- An air temperature and humidity probe sticks out level from the rear wall of a warm instrument box. Keep sun and driven sand off it, but let the wind reach it.
- Datum: the probe's axis where it leaves the wall.
- Probe: 8 mm stem; sensing cap 12 mm across, from 35 to 49 mm out. Its nut at the wall is 18.5 mm across the corners and 5 mm high.
- Two M3 threaded inserts in the wall, 28 mm to either side at the same height.
- Free space: 75 mm outward, 40 mm up and 40 mm down.
- The box hangs upright, swings, and takes bumps from rolling over dunes.
- The reading must not follow the wall's temperature.
- Desert sun, salt fog, up to 45 °C.
- Five a year.

Shade and a free draught together suggest a stack of dishes. I use six, 44 mm across and 6 mm apart, centred 42 mm from the wall, where the sensing cap is. Each is 1.2 mm thick in its flat middle, with a sloping rim, 1 mm thick, that hangs down to the level of the next dish's top. Level sun and sand meet a rim, while air slips up and under it.

The top and bottom dishes are closed. The four between have a 22 mm opening, which leaves air all round the 12 mm cap. Three 3 mm posts tie the stack together, and a 15 mm passage lets the probe in from the wall side.

Against the wall's heat, the stack stands 20 mm off and is joined only by two ribs, 2 mm thick. They grow from a foot of 66 by 26 by 3 mm, with a 20 mm hole round the nut and two screw holes.

Such undercuts would need a mould of many pieces. Sintered nylon makes it whole, the powder falls out between the dishes, and undyed it is already white.

CAD program (FreeCAD, mm):

```python
"""Probe shield. A stack of white dishes shades the air probe from sun and sand, and lets the wind through. Two ribs hold it off the warm box."""

import FreeCAD as App
import Part
from FreeCAD import Vector

WALL = 2
M3_CLEAR = 3.4
SHIELD_Y, SHIELD_D, SHIELD_BORE, SHIELD_PITCH, SHIELD_PLATES, SHIELD_T = 42, 44, 22, 6, 6, 1.2
SHIELD_FOOT, SHIELD_SCREWS = (66, 26, 3), [(-28, 0), (28, 0)]


def turned(*outline):
    """A body of revolution about Z from (diameter, z) corners."""
    points = [Vector(d / 2, 0, z) for d, z in outline]
    face = Part.Face(Part.makePolygon(points + points[:1]))
    return face.revolve(Vector(0, 0, 0), Vector(0, 0, 1), 360)


top, flat = (SHIELD_PLATES - 1) * SHIELD_PITCH / 2, SHIELD_BORE + 8
length, height, thick = SHIELD_FOOT
along_y = Vector(0, 1, 0)

parts = []
for k in range(SHIELD_PLATES):
    bore = SHIELD_BORE if 0 < k < SHIELD_PLATES - 1 else 0
    dish = turned((bore, 0), (flat, 0), (SHIELD_D, SHIELD_T - SHIELD_PITCH), (SHIELD_D, -SHIELD_PITCH), (flat, -SHIELD_T), (bore, -SHIELD_T))
    parts.append(dish.translated(Vector(0, SHIELD_Y, top - k * SHIELD_PITCH)))

for angle in (90, 210, 330):
    offset = App.Rotation(Vector(0, 0, 1), angle).multVec(Vector((SHIELD_BORE + flat) / 4, 0, 0))
    parts.append(Part.makeCylinder(1.5, 2 * top, Vector(0, SHIELD_Y, -top) + offset))

for x in (-(flat - 2) / 2, (flat - 2) / 2):
    parts.append(Part.makeBox(WALL, SHIELD_Y + 3 - flat / 2, height - 4, Vector(x - WALL / 2, 0, 2 - height / 2)))

foot = Part.makeBox(length, thick, height, Vector(-length / 2, 0, -height / 2))
foot = foot.makeFillet(8, [e for e in foot.Edges if abs(e.Length - thick) < 1e-6])
foot = foot.cut(Part.makeCylinder(10, thick, Vector(0, 0, 0), along_y))
for x, z in SHIELD_SCREWS:
    foot = foot.cut(Part.makeCylinder(M3_CLEAR / 2, thick, Vector(x, 0, z), along_y))

shield = foot.multiFuse(parts).removeSplitter()
# the probe's way
shield = shield.cut(Part.makeCylinder(7.5, SHIELD_Y, Vector(0, 0, 0), along_y)).removeSplitter()

result = shield
Part.show(result)
```
